- Pivot housing on which a trailing squeegee swings 12 degrees each way about a vertical pin.
- Datum: the squeegee bracket's top face, 205 mm above the floor.
- The pin is 20 mm across. A cap washer closes it 46.4 mm above the datum.
- It turns in two flanged polymer bushes, 20 x 23 mm and 15 mm long, with 2 mm flanges. One goes in from each end.
- A fixed steel plate, from 8 to 14 mm above the datum, holds the housing and will be cut to suit it.
- Drag of 100 N at the floor, with peaks of 300 N when the squeegee catches.
- Wet and gritty; 200 a year.

A 6 mm plate is too thin to guide the pin, so the pivot needs a longer bore. I turn a ring from S235, which welds readily to the steel plate.

The length follows from the pin: 46.4 mm, less two 2 mm flanges and 0.4 mm of play, is 42 mm. The bushes' middles are then 27 mm apart. Drag of 100 N acts about 228 mm below the housing's middle and gives 23 Nm. With its share of the drag itself, the lower bush takes 0.9 kN. Over 20 × 15 mm that is 3 MPa, and 9 MPa at the peaks.

The bore is 23 mm for the bushes. Welding draws it in round the lower one, so it is reamed to 23 H7 after welding, and only then are the bushes pressed in. An outside diameter of 36 mm leaves a 6.5 mm wall. The ring stands 6 mm below the plate and 30 mm above it, so it can be welded on both sides. Its edges have 0.5 mm chamfers, which lead the bushes in.

CAD program (OpenSCAD, mm):

```openscad
// King boss.

$fn = 96;

BREAK = 0.5;  // chamfer on turned edges
OUTSIDE = 36;
BORE = 23;
BOTTOM = 2;
TOP = 44;

rotate_extrude()
    polygon([
        [OUTSIDE / 2 - BREAK, BOTTOM],
        [OUTSIDE / 2, BOTTOM + BREAK],
        [OUTSIDE / 2, TOP - BREAK],
        [OUTSIDE / 2 - BREAK, TOP],
        [BORE / 2 + BREAK, TOP],
        [BORE / 2, TOP - BREAK],
        [BORE / 2, BOTTOM + BREAK],
        [BORE / 2 + BREAK, BOTTOM]
    ]);
```
